- Job: hold an inertial unit rigidly on top of a tube clamp on a field robot, so that it feels the frame's motion and none of its own.
- Datum: centre of the clamp's flat top; x along the tube, y across.
- Clamp: top face 25 mm in x and 76 mm in y. Its two M8 screws go in from above at y ±28.5 and may hold the piece too; heads are 13 mm across.
- Inertial unit: case 54 × 40 × 26 mm, 70 g, long side in x. Its ears are 3 mm thick, reach x ±40 and take M4 screws at x ±34. There is no access for nuts under them.
- Outdoors, rain and vibration.
- 25 a year.

The clamp's own M8 screws pass through the plate, so it needs no further fixing to the tube. That puts two 9 mm holes at y ±28.5. The screw heads end 22 mm from the middle and the unit's case ends at 20, so they clear each other by 2 mm.

The ears' screws lie well outside the 25 mm clamp, and nobody can hold a nut there. I therefore tap M4 straight into the plate. At 5 mm thickness that gives about seven turns of thread, and the plate overhangs the clamp by only 29.5 mm at each end, short and stiff for 70 g.

The outline is 84 × 76 mm with 4 mm corners: 2 mm beyond the ears at each end, and flush with the clamp across. It is laser-cut from 6061-T6, then drilled and tapped in a jig, tumbled and anodised.

The part in OpenSCAD (millimetres):

```openscad
// Sensor plate.

$fn = 96;

CLEAR_8 = 9;  // ISO 273 medium
CLAMP_W = 76;
CLAMP_SCREW_X = 28.5;
TEE_T = 5;
TEE_R = 4;
SENSOR_PLATE_L = 84;
IMU_SCREW_X = 34;
eps = 0.01;

module clamp_plate(length, width) {
    difference() {
        offset(r = TEE_R)
            square([length - 2 * TEE_R, width - 2 * TEE_R], center = true);
        for (y = [-CLAMP_SCREW_X, CLAMP_SCREW_X])
            translate([0, y])
                circle(d = CLEAR_8);
    }
}

difference() {
    linear_extrude(height = TEE_T)
        clamp_plate(SENSOR_PLATE_L, CLAMP_W);
    for (x = [-IMU_SCREW_X, IMU_SCREW_X])
        translate([x, 0, -eps])
            cylinder(d = 4, h = TEE_T + 2 * eps);  // M4
}
```
